A spare 20 mm opening in the nose of a drone's plastic body has to be blanked until a customer wants it. The datum is the opening's centre on the outer surface. There the body is doubly curved: in plan its radius is about 237 mm, and upright it follows an ellipse with half axes of 96 mm across and 73 mm up, at a point 37 mm above the ellipse's centre. Four 2.9 mm tapping screws hold the cover, at 15 mm to each side and 17 mm above and below the centre, and bite into a backing plate behind the shell. The cover must lie close on the surface to keep out showers and dust, and should stand no more than 4 mm proud at its middle. It carries no load. 100 are needed a year.

The back has to match a surface that curves both ways, while the screw heads want a flat front. A bent sheet can't do both, and a mould for 100 small covers a year isn't worth cutting. I print it from PA12 powder, with the body's surface cut out of its back.

The outline is 38 × 44 mm, with a rounded bump 4 mm high on its top edge. That is enough to take the four 3.4 mm screw holes with 4 mm corners. The front is flat and stands 2.5 mm proud at the middle. Because the body falls away behind it, the cover is about 5 mm thick at the screws. A notch in each side narrows the waist to 30 mm, which still overlaps the 20 mm opening by 5 mm each side. The front edge has a 0.5 mm chamfer.

The part in CadQuery (millimetres):

```python
"""Port cover. Blanks a spare opening in the nose."""

import math
import cadquery as cq

CLEAR = {3: 3.4, 4: 4.5, 5: 5.5}
LEAD_IN = 0.5
SAUCER_R, SAUCER_RIM, SAUCER_H = 250, 96, 73  # outer radius; half axes of the elliptic rim
PORT_Z = 37
PORT_W = 38
PORT_H = 44
PORT_PROUD = 2.5
PORT_BACK = 11
PORT_SCREWS, PORT_LUG, PORT_WAIST = [(x, y) for x in (-15, 15) for y in (-17, 17)], 4, 24


def saucer():
    return (
        cq.Workplane("XZ")
        .moveTo(0, -SAUCER_H)
        .lineTo(SAUCER_R - SAUCER_RIM, -SAUCER_H)
        .ellipseArc(SAUCER_RIM, SAUCER_H, -90, 90)
        .lineTo(0, SAUCER_H)
        .close()
        .revolve(360, (0, 0, 0), (0, 1, 0))
    )


def on_saucer(x, z):
    """The plane that touches the saucer's front at x and z."""
    out = SAUCER_RIM * math.sqrt(1 - (z / SAUCER_H) ** 2)
    radius = SAUCER_R - SAUCER_RIM + out
    way = cq.Vector(x / radius, -math.sqrt(radius**2 - x**2) / radius, 0)
    return cq.Plane(
        origin=way * radius + cq.Vector(0, 0, z),
        xDir=cq.Vector(-way.y, way.x, 0),
        normal=way * (out / SAUCER_RIM**2) + cq.Vector(0, 0, z / SAUCER_H**2),
    )


PORT = on_saucer(0, PORT_Z)

top = cq.Workplane("XY", origin=(0, 0, PORT_PROUD))
waist = (
    top.pushPoints([(-PORT_W / 2, 0), (PORT_W / 2, 0)])
    .slot2D(PORT_WAIST, 2 * PORT_LUG, 90)
    .extrude(-PORT_BACK)
)
lug = top.center(0, PORT_H / 2).circle(PORT_LUG).extrude(-PORT_BACK)
screws = (
    cq.Workplane("XY", origin=(0, 0, PORT_PROUD))
    .pushPoints(PORT_SCREWS)
    .circle(CLEAR[3] / 2)
    .extrude(-PORT_BACK)
)

cover = (
    cq.Workplane("XY", origin=(0, 0, PORT_PROUD))
    .rect(PORT_W, PORT_H)
    .extrude(-PORT_BACK)
    .edges("|Z")
    .fillet(PORT_LUG)
    .cut(waist)
    .union(lug)
    .faces(">Z")
    .edges()
    .chamfer(LEAD_IN)
    .cut(cq.Workplane(obj=saucer().val().moved(PORT.location.inverse)))
    .cut(screws)
)

result = cover
```
